All leads of a wearable measuring suit meet at one circuit board on the wearer's back. Design the enclosure for it, without its lid. Datum: the centre of its footprint on the back plate, x sideways, y up.

- Back plate: M3 threads at x ±48, y ±39.
- Board: 128 x 48 x 1.6 mm, with screw holes at x ±60, 20 below and 9 above its own centre.
- Upper side: two grommets for a 12 mm hole in a 2 mm wall, at x ±32; one lead in an 8 mm rubber sleeve at x 0, to be gripped.
- Lower side: two panel sockets with M16 thread at x ±18, each with a 19 mm hexagon nut inside, reaching 19 mm in from the outer face; one M12 cable gland at x -48.
- Room: 170 x 120 mm on the plate, 40 mm deep with the lid.
- Indoors; ten a year. The board must be reachable with a screwdriver.

At ten a year a mould never pays, and ports on two sides plus posts inside would mean several set-ups on a mill. Sintered PA12 gives it all in one piece.

The socket nuts set the depth: 19 mm across flats is 22 mm across corners, so the box is 28 mm deep, its 3 mm floor included, with the ports' centres 15.5 mm up. The walls are 2 mm, as the grommets ask. The outside is 150 x 96 mm.

The sockets reach in to y -29. I set the board 4 mm above centre, so its lower edge is at y -20 and 9 mm stay free for wires. It stands on four posts, 3 mm above the floor. The sleeve's hole is 7.4 mm, so the wall squeezes the rubber onto the lead.

Four 8.4 mm corner posts, merged into the walls, take thread-forming lid screws. Four 3.4 mm holes in the floor take the screws to the back plate.

CAD program (OpenSCAD, mm):

```openscad
// Hub box.

$fn = 96;
eps = 0.01;

PILOT = 1.7;
HUB = [150, 96, 28];
HUB_WALL = 2;
HUB_FLOOR = 3;
HUB_SCREWS = [48, 39];
LID_SCREWS = [69.5, 42.5];
HUB_BOARD_AT = [0, 4, 6];
HUB_HOLES = [for (x = [-60, 60], y = [-20, 9]) [x, y]];
GROMMET_X = 32;
PORT_Z = 15.5;
SOCKET_X = 18;
GLAND_X = -48;
GLAND_HOLE = 12.2;
HEAD_LEAD_HOLE = 7.4;  // in the hub: it squeezes the split sleeve onto the lead

width = HUB[0];
high = HUB[1];
deep = HUB[2];

module rounded_rectangle(x, y, r) {
    offset(r = r) square([x - 2 * r, y - 2 * r], center = true);
}

module at_corners(at) {
    for (a = [-1, 1], b = [-1, 1])
        translate([a * at[0], b * at[1], 0]) children();
}

module at_board_holes() {
    for (at = HUB_HOLES)
        translate([at[0] + HUB_BOARD_AT[0], at[1] + HUB_BOARD_AT[1], 0]) children();
}

// A round hole through the back (side = 1) or front (side = -1) wall.
module port(d, x, side) {
    translate([x, side * (high / 2 - 4), PORT_Z])
        rotate([-side * 90, 0, 0])
            cylinder(d = d, h = 4 + eps);
}

module shell() {
    difference() {
        linear_extrude(deep) rounded_rectangle(width, high, 6);
        translate([0, 0, HUB_FLOOR])
            linear_extrude(deep)
                rounded_rectangle(width - 2 * HUB_WALL, high - 2 * HUB_WALL, 4);
    }
}

difference() {
    union() {
        shell();
        // lid screw posts
        at_corners(LID_SCREWS)
            translate([0, 0, HUB_FLOOR - eps])
                cylinder(d = 8.4, h = deep - HUB_FLOOR + eps);
        // board standoffs
        at_board_holes()
            translate([0, 0, HUB_FLOOR - eps])
                cylinder(d = 5.4, h = HUB_BOARD_AT[2] - HUB_FLOOR + eps);
    }

    at_corners(LID_SCREWS)
        translate([0, 0, deep - 6]) cylinder(d = PILOT, h = 6 + eps);
    at_board_holes()
        translate([0, 0, -eps]) cylinder(d = PILOT, h = HUB_BOARD_AT[2] + 2 * eps);
    at_corners(HUB_SCREWS)
        translate([0, 0, -eps]) cylinder(d = 3.4, h = HUB_FLOOR + 2 * eps);

    port(12, -GROMMET_X, 1);
    port(HEAD_LEAD_HOLE, 0, 1);
    port(12, GROMMET_X, 1);
    for (hand = [-1, 1])
        port(16.2, hand * SOCKET_X, -1);  // M12 panel socket
    port(GLAND_HOLE, GLAND_X, -1);  // M12 cable gland
}
```
